- Closes the front of a pressure tube and carries a clear camera dome. Outside pressure is 3 MPa, in sea water; 240 a year.
- Datum: the tube's end face. The tube is 110 mm outside. Its mouth is 101.6 mm wide for 8.5 mm, then tapers to a smooth 100 mm bore from 11 to 28 mm deep.
- Two M3 screws pass through the tube wall on opposite sides, 4.5 mm from its end, to stop the flange creeping out.
- The dome has a flat flange 106 mm across with an 86 mm opening. A ring clamps it with six M3 on a 114 mm circle.
- A camera mount reaching 40.3 mm from the axis passes through.
- It must come out with a screwdriver after months of use.

Everything that seals here is round, so the flange is turned from 6061-T6 bar, then drilled and notched, and anodised.

A 26 mm spigot, 0.08 mm smaller than the bore, carries two 3 mm O-rings in grooves 2.5 mm deep, a squeeze of 17 per cent. The second is a reserve. The spigot also centres the flange; the 101.4 mm pilot, with 0.2 mm of play, only fills the mouth where the lock screws enter. The dome seals on a 2 mm cord in a 1.5 mm groove in the face.

The 82 mm throat clears the camera mount by 0.7 mm and leaves 6.5 mm of metal behind the O-ring grooves. Water pushes the flange on with 3 MPa × 7,854 mm² = 23.6 kN. Its 122 mm rim bears on about 1,000 mm² of tube end, so 24 MPa.

The lock screws enter blind holes, which cannot leak. Two notches, 12 mm wide and 2 mm deep under the rim, take the screwdriver.

The part in build123d (millimetres):

```python
"""Dome flange."""

from collections import namedtuple
from build123d import *

SIDES = (1, -1)  # port, starboard
BASE = (Align.CENTER, Align.CENTER, Align.MIN)
TOP = (Align.CENTER, Align.CENTER, Align.MAX)
LEAD_IN = 0.5
Housing = namedtuple("Housing", "y z od bore length rim pcd throat nut_room face_seal cap clamp_y")
UPPER = Housing(y=0, z=196, od=110, bore=100, length=300, rim=122, pcd=114, throat=82, nut_room=89, face_seal=94, cap=10, clamp_y=132)
MOUTH_STEP = 0.8
RIM_T, SPIGOT, SPIGOT_PLAY, PILOT, LOCK_AT = 7, 26, 0.08, 8, 4.5
GROOVE_W = 4
GROOVE_DEEP = 2.5
GROOVES_AT = (12.5, 19)
FACE_CORD, FACE_GROOVE_W, FACE_GROOVE_DEEP = 2, 2.7, 1.5
CAP_SCREWS, NUT_ROOM_DEEP = 6, 6
PRY_NOTCH, PRY_ANGLE, PRY_R, PRY_WALL = (12, 2), 60, 3, 1  # two notches under each rim take a blade
LOCK_HOLE, TRAY_HOLE = (5, 6.2), (6, 7.5)  # M3: depth of the thread, and of its hole


def facing(at, way, x=None):
    """The place of a piece whose z points along way."""
    return Location(Plane(origin=at, z_dir=way, x_dir=x))


def outline(corners):
    """A face through corners, each with its radius and the bow of the edge that follows it."""
    with BuildSketch() as face:
        with BuildLine():
            for a, b in zip(corners, [*corners[1:], corners[0]]):
                if len(a) > 3 and a[3]:
                    SagittaArc(a[:2], b[:2], a[3])
                else:
                    Line(a[:2], b[:2])
        make_face()
        for corner in corners:
            if len(corner) > 2 and corner[2]:
                fillet(face.vertices().sort_by_distance((*corner[:2], 0))[0], corner[2])
    return face.sketch


def section(corners):
    """The same as radius and height, to be revolved about z."""
    return Plane.XZ * outline(corners)


def spigot(h):
    """Radius and height of the flange's outside, from the spigot's end to the rim."""
    r = (h.bore - SPIGOT_PLAY) / 2
    pilot = h.bore / 2 + MOUTH_STEP - 0.1
    return [(r - LEAD_IN, -SPIGOT), (r, 1.5 - SPIGOT), (r, -PILOT - 1), (pilot, -PILOT), (pilot, 0), (h.rim / 2 - LEAD_IN, 0), (h.rim / 2, LEAD_IN)]


def pry_notches(h):
    with BuildSketch() as notches:
        with PolarLocations(h.bore / 2 + MOUTH_STEP + PRY_WALL, 2, PRY_ANGLE):
            RectangleRounded(h.rim - h.bore, PRY_NOTCH[0], PRY_R, align=(Align.MIN, Align.CENTER))
    return notches.sketch


h = UPPER
tray_holes = ()

inner = h.throat / 2
mouth = [(h.nut_room / 2, RIM_T), (h.nut_room / 2, RIM_T - NUT_ROOM_DEEP)] if tray_holes else []
face = RIM_T - NUT_ROOM_DEEP if tray_holes else RIM_T
with BuildPart() as body:
    revolve(section([*spigot(h), (h.rim / 2, RIM_T - LEAD_IN), (h.rim / 2 - LEAD_IN, RIM_T), *mouth, (inner + LEAD_IN, face), (inner, face - LEAD_IN), (inner, LEAD_IN - SPIGOT), (inner + LEAD_IN, -SPIGOT)]))
    extrude(pry_notches(h), PRY_NOTCH[1], mode=Mode.SUBTRACT)
    with BuildSketch(*[Plane.XY.offset(-z) for z in GROOVES_AT]):
        Circle(h.bore / 2)
        Circle(h.bore / 2 - GROOVE_DEEP, mode=Mode.SUBTRACT)
    extrude(amount=-GROOVE_W, mode=Mode.SUBTRACT)
    with BuildSketch(Plane.XY.offset(RIM_T)):
        Circle((h.face_seal + FACE_CORD + FACE_GROOVE_W) / 2)
        Circle((h.face_seal + FACE_CORD - FACE_GROOVE_W) / 2, mode=Mode.SUBTRACT)
    extrude(amount=-FACE_GROOVE_DEEP, mode=Mode.SUBTRACT)
    with PolarLocations(h.pcd / 2, CAP_SCREWS, 90):
        Cylinder(3 / 2, RIM_T, align=BASE, mode=Mode.SUBTRACT)
    with Locations(*[facing((s * (h.bore / 2 + MOUTH_STEP), 0, -LOCK_AT), (s, 0, 0)) for s in SIDES]):
        Cylinder(3 / 2, LOCK_HOLE[0], align=TOP, mode=Mode.SUBTRACT)
        Cylinder(2.5 / 2, LOCK_HOLE[1], align=TOP, mode=Mode.SUBTRACT)
    for x, y in tray_holes:
        with Locations((x, -y, -SPIGOT)):
            Cylinder(3 / 2, TRAY_HOLE[0], align=BASE, mode=Mode.SUBTRACT)
            Cylinder(2.5 / 2, TRAY_HOLE[1], align=BASE, mode=Mode.SUBTRACT)

result = body.part
```
